Thirty flat magnets, each 24 long, 9.4 wide and 2.5 thick, line the inside of an aluminium wheel shell with alternating poles. This part carries them and closes their magnetic circuit.

The shell's bore is 100 mm, with a shoulder for the part to stop on. Measured from the magnets' middle, the shoulder is at +13 and the magnets run from -12 to +12. The part goes in from the minus side. The magnets follow, also from that side, and need a positive stop. They should stand edge to edge, since that sets their pitch.

The field in the magnets is about 1.0 T. Motor torque is 8 N m at peak, and the shell can warm to 80 °C. The inside is dry once closed, but parts wait in store before assembly. 10,000 a year.

The circuit needs a magnetic steel, and mild steel tube turned in one chucking gives a true bore and outside.

Thirty magnets of 9.4 mm just close their circle in a bore of 95 mm, with about 0.03 mm for glue between them. Each flat back touches at its long edges and leaves about 0.23 mm for glue in the middle.

That leaves 2.5 mm of wall in the 100 mm shell. Half a magnet's flux passes along it: 4.7 mm × 1.0 T / 2.5 mm = 1.9 T. Mild steel is close to saturation there, but a thicker wall has no room.

The outside is 100.09 mm. Warmed by 60 K, the aluminium grows about 0.06 mm more than the steel, so only 0.03 mm of the press fit is left. A taper on the leading edge starts it.

A bore to H7 can be 0.035 mm over size, and then a plain ring comes loose in the warm shell. So the outside has a straight knurl, 7 mm long at the open end and raised to 100.2 mm, which still bites by 0.1 mm on the diameter in the widest warm bore. It is rolled before the bore is finished, so that the bore stays true.

A lip 1 mm thick at the shoulder end, 93 mm inside, stops the magnets. Zinc plating keeps rust off in store.

The model, in CadQuery:

```python
"""Rotor ring."""

import cadquery as cq

RING_R, RING_BORE_R, RING_LIP_R, RING_LIP, RING_PRESS = 50, 47.5, 46.5, 1, 0.045
RING_KNURL, KNURL_R, KNURL_RIDGES, RIDGE_W = 7, 50.1, 196, 0.8  # a straight knurl at the open end keys the ring in the warm shell
MAGNET_L = 24
RING_FROM, RING_TO = -MAGNET_L / 2, MAGNET_L / 2 + RING_LIP


def make_rotor_ring():
    outer_r = RING_R + RING_PRESS
    ring = (
        cq.Workplane("XZ")
        .polyline([
            (RING_BORE_R + 0.3, RING_FROM), (outer_r, RING_FROM), (outer_r, RING_TO - 1), (outer_r - 0.4, RING_TO), (RING_LIP_R, RING_TO),
            (RING_LIP_R, RING_TO - RING_LIP), (RING_BORE_R, RING_TO - RING_LIP), (RING_BORE_R, RING_FROM + 0.3)])
        .close()
        .revolve(360, (0, 0, 0), (0, 1, 0))
    )
    # The knurl's ridges
    ridges = (
        cq.Workplane("XY", origin=(0, 0, RING_FROM))
        .polarArray(KNURL_R - 0.2, 0, 360, KNURL_RIDGES)
        .rect(0.4, RIDGE_W)
        .extrude(RING_KNURL)
    )
    return ring.union(ridges)


result = make_rotor_ring()
```
